A spraying drone needs a vessel for 20 L of pesticide or liquid fertiliser that lifts out upwards for washing. Measure from its middle, at half the height of the two beams it hangs between. They are 278 mm apart and 64 mm high. It rests on four 24 mm rubber pads on weighing cells, tops 44 mm up, at 155 mm to each side and 70 mm fore and aft, and these alone must locate it. Frame and battery leave 162 mm ahead and 113 mm behind. The 162 mm holds only in a bay of the front frame, 272 mm wide at its mouth and 262 mm at its end; on either side the frame comes to 125 mm from the middle, and its top is 50 mm up. Under each beam a catch reaches in to 127 mm from the middle, its underside 37.4 mm down; it must not touch in normal use. The screw cap fits a 110 mm neck with a 6 mm pitch, its mouth 117 mm to the left and 226 mm up, tilted 12 degrees outward. A 50 mm outlet flange is welded on centrally, 221 mm down. On the ground and in hover the tank sits 12 degrees nose down.

Twenty litres between the beams alone would go very deep, so the tank has a 270 mm waist that drops between them and a 368 mm chest above. It holds about 25 L brimful, which leaves air over a full load.

The shape is hollow with a narrow mouth, so I blow it in HDPE, which resists farm chemicals. The nominal wall is 2.5 mm; blowing thins it at the corners. The mould opens fore and aft, and the sides draft 0.6 degrees both ways.

The chest's sloping underside sits between the left and right pads, and a keel between the front and rear ones, so no screws disturb the weighing. Grooves 10 mm deep make ledges 1.5 mm below the catches. The floor slopes 32 degrees toward the outlet from front and back, but these slopes end 54 mm ahead of the middle and 50 mm behind it. Between them the floor is flat, so with the nose down about 15 mL stays ahead of the outlet, to be tipped out at washing. Shallow beads stiffen the flat ends. The neck's thread is blown in, and the 22 mm outlet hole is drilled afterwards.

CAD program (CadQuery, mm):

```python
"""Tank. The nose points to -y, and left is +x.

The origin lies midway between the four pads, 0.7 mm below half the beams' height, because the drafted shoulders rise by that much on their way to the pads.
TANK_Y, TANK_FRONT, TANK_BACK and FRAME_RIM count from the aircraft's middle, 40 mm behind the origin.
"""

import math
import cadquery as cq

FRAME_H = 100
FRAME_RIM = 165
BEAM_H = 64
TANK_Y, TANK_FRONT, TANK_BACK, TANK_WALL = -40, -180, 66, 2.5
TANK_FOOT, TANK_KNEE, TANK_SHOULDER, TANK_TOP, TANK_WAIST, TANK_W = -205, -160, 44, 186, 270, 368
FILLER, FILLER_TILT, FILLER_D, THREAD_L = (117, 226), 12, 110, 16
CAP_LEAD = 6
RIB_H = 1.8
OUTLET_D = 56
OUTLET_HOLE = 22
OUTLET_Z = -221
CELL_SPAN = 70
TANK_DRAFT = 0.6
KEEL_X, KEEL_Z, KEEL_END, KEEL_R = 168, 38, 61, 14  # the tank's seat between the cells' pads
LEDGE_DEPTH, LEDGE_GAP, CATCH_T = 10, 1.5, 5.4


def sin(angle):
    return math.sin(math.radians(angle))


def cos(angle):
    return math.cos(math.radians(angle))


def tan(angle):
    return math.tan(math.radians(angle))


SIDES = (1, -1)
MOUTH = cq.Location((FILLER[0], 0, FILLER[1]), (0, 1, 0), FILLER_TILT)


def outline(corners, inset=0):
    """A sketch through corners (x, y) or (x, y, radius), so far inside them."""
    face = cq.Face.makeFromWires(cq.Wire.makePolygon([cq.Vector(*corner[:2]) for corner in corners], close=True))
    for x, y, radius in (corner for corner in corners if len(corner) == 3):
        nearest = min(face.Vertices(), key=lambda vertex: (vertex.Center() - cq.Vector(x, y)).Length)
        face = face.fillet2D(radius, [nearest])
    wire = face.outerWire()
    if inset:
        wire = wire.offset2D(-inset)[0]
    return cq.Sketch().face(wire)


def oblong(w, h, r):
    return cq.Sketch().rect(w, h).vertices().fillet(r)


def prism(sketch, length, draft):
    """Extrudes an upright sketch toward the nose, or toward the tail if length is negative; with draft it narrows."""
    solid = cq.Workplane("XZ").placeSketch(sketch).extrude(abs(length), taper=draft)
    return solid if length > 0 else solid.mirror("XZ")


def both(corners):
    """A half outline and its mirror image across x = 0."""
    return [*corners, *[(-x, *rest) for x, *rest in reversed(corners)]]


def tank_lobe(half, edge, inset, ends=(TANK_Y - TANK_FRONT, TANK_Y - TANK_BACK)):
    """A body of that half outline, drafted to both sides of the mould's parting, its faces rounded by edge."""
    section = outline(both(half), inset)
    front, back = [prism(section, end - math.copysign(inset + edge[1], end), TANK_DRAFT) for end in ends]
    return front.union(back).faces("|Y").edges().fillet(edge[0] - inset)


def filler_hump(inset, past):
    r = FILLER_D / 2
    corners = [(r + 25, -110), (r + 25, -59, 8), (r + 7, -36, 5), (r + 6, -THREAD_L - 12, 8), (r, -THREAD_L - 5, 5), (r, past + inset)]
    section = outline(both(corners), inset).push([(100, -50)]).rect(200, 200, mode="i")
    return cq.Workplane("XZ").placeSketch(section).revolve(360, (0, 0), (0, 1)).val().moved(MOUTH)


def thread_rib(root, tip, z, start, span):
    """So many degrees of the filler's trapezoidal thread, which is at height z at 0 degrees."""
    z += CAP_LEAD * start / 360
    helix = cq.Wire.makeHelix(CAP_LEAD, CAP_LEAD * span / 360, root, cq.Vector(0, 0, z))
    rib = (
        cq.Workplane("XZ")
        .polyline([(root, z - 1.6), (tip, z - 0.7), (tip, z + 0.7), (root, z + 1.6)])
        .close()
        .sweep(helix, isFrenet=True)
    )
    return rib.val().moved(MOUTH * cq.Location((0, 0, 0), (0, 0, 1), start))


RIB_Z = -9.5
LEDGE_Z = CELL_SPAN * tan(TANK_DRAFT) - BEAM_H / 2 - CATCH_T - LEDGE_GAP


def tank_form(inset, past=0):
    """The tank as blown, so far inside its skin: the outlet is still shut, and the filler runs on by past."""
    belly = [(70, TANK_FOOT, 40), (TANK_WAIST / 2, TANK_KNEE, 40), (TANK_WAIST / 2, TANK_SHOULDER + 70, 36)]
    chest = [(TANK_WAIST / 2 - 16, TANK_SHOULDER - 26, 24), (TANK_WAIST / 2 + 10, TANK_SHOULDER, 5), (TANK_W / 2, TANK_SHOULDER, 24), (TANK_W / 2, TANK_TOP - 42, 50), (TANK_W / 2 - 44, TANK_TOP, 50)]
    flank = 55
    spread = inset / cos(flank)

    form = tank_lobe(belly, (32, 4), inset)
    for y, lean in ((TANK_FRONT - TANK_Y + 86, 1), (TANK_BACK - TANK_Y - 56, -1)):  # the floor slopes toward the outlet, and is flat round it
        floor = cq.Workplane(cq.Plane((0, y, TANK_FOOT), (1, 0, 0), (0, lean * sin(32), cos(32)))).workplane(offset=inset)
        form = form.cut(floor.rect(800, 800).extrude(-400))

    clear = cq.Workplane(cq.Plane((0, 2 - FRAME_RIM - TANK_Y, FRAME_H / 2 + 2), (1, 0, 0), (0, 1, 1.4))).workplane(offset=inset)  # of the front frame
    form = form.union(tank_lobe(chest, (21, 0), inset).cut(clear.rect(800, 800).extrude(-400)))

    def in_corner(edge):
        middle = edge.positionAt(0.5)
        return abs(clear.plane.toLocalCoords(middle).z) < 0.01 and 100 < abs(middle.x) < TANK_WAIST / 2

    form = form.edges().filter(in_corner).fillet(0.5 + inset)

    depth = 4 + inset
    less = depth * tan(flank)
    w, h, r = 28 + 2 * spread, 150 + 2 * spread, 12 + spread
    for y, out in ((TANK_FRONT - TANK_Y + 4, -1), (TANK_BACK - TANK_Y - 4, 1)):  # beads stiffen the flat faces
        for x in (-62, 62):
            bead = (
                cq.Workplane(cq.Plane((x, y, -52), (1, 0, 0), (0, out, 0)))
                .placeSketch(oblong(w, h, r), oblong(w - 2 * less, h - 2 * less, r - less).moved(cq.Location((0, 0, -depth))))
                .loft(ruled=True)
            )
            form = form.cut(bead)

    # The chest's slopes seat it between the pads of the four load cells across, and the keel fore and aft.
    form = form.union(tank_lobe([(KEEL_X, KEEL_Z, KEEL_R + 2), (KEEL_X, KEEL_Z + 40, KEEL_R + 2)], (KEEL_R, 0), inset, (KEEL_END, -KEEL_END)))

    for side in SIDES:  # grooves behind the side beams, whose ledges the catches hold down
        groove = oblong(40 + 2 * inset, 18 + 2 * inset, 3 + inset).moved(cq.Location((side * (TANK_WAIST / 2 - LEDGE_DEPTH + 20), LEDGE_Z + 9, 0)))
        for end in SIDES:
            form = form.cut(prism(groove, end * TANK_WAIST, -TANK_DRAFT))

    form = form.union(filler_hump(inset, past))

    r, flare = OUTLET_D / 2 - inset, OUTLET_Z + 16 + inset * tan(22.5)
    outlet = (
        cq.Workplane("XZ")
        .polyline([(0, OUTLET_Z + inset), (r, OUTLET_Z + inset), (r, flare), (r + 14, flare + 14), (0, flare + 14)])
        .close()
        .revolve(360, (0, 0), (0, 1))
    )
    form = form.union(outlet)

    if not inset:
        form = form.union(thread_rib(FILLER_D / 2 - 0.5, FILLER_D / 2 + RIB_H, RIB_Z, -45, 360))
    return form


tank = (
    tank_form(0)
    .cut(tank_form(TANK_WALL, 1))  # an even wall, though blowing thins it at the corners
    .cut(cq.Workplane("XY", origin=(0, 0, OUTLET_Z)).circle(OUTLET_HOLE / 2).extrude(5))
)

result = tank
```
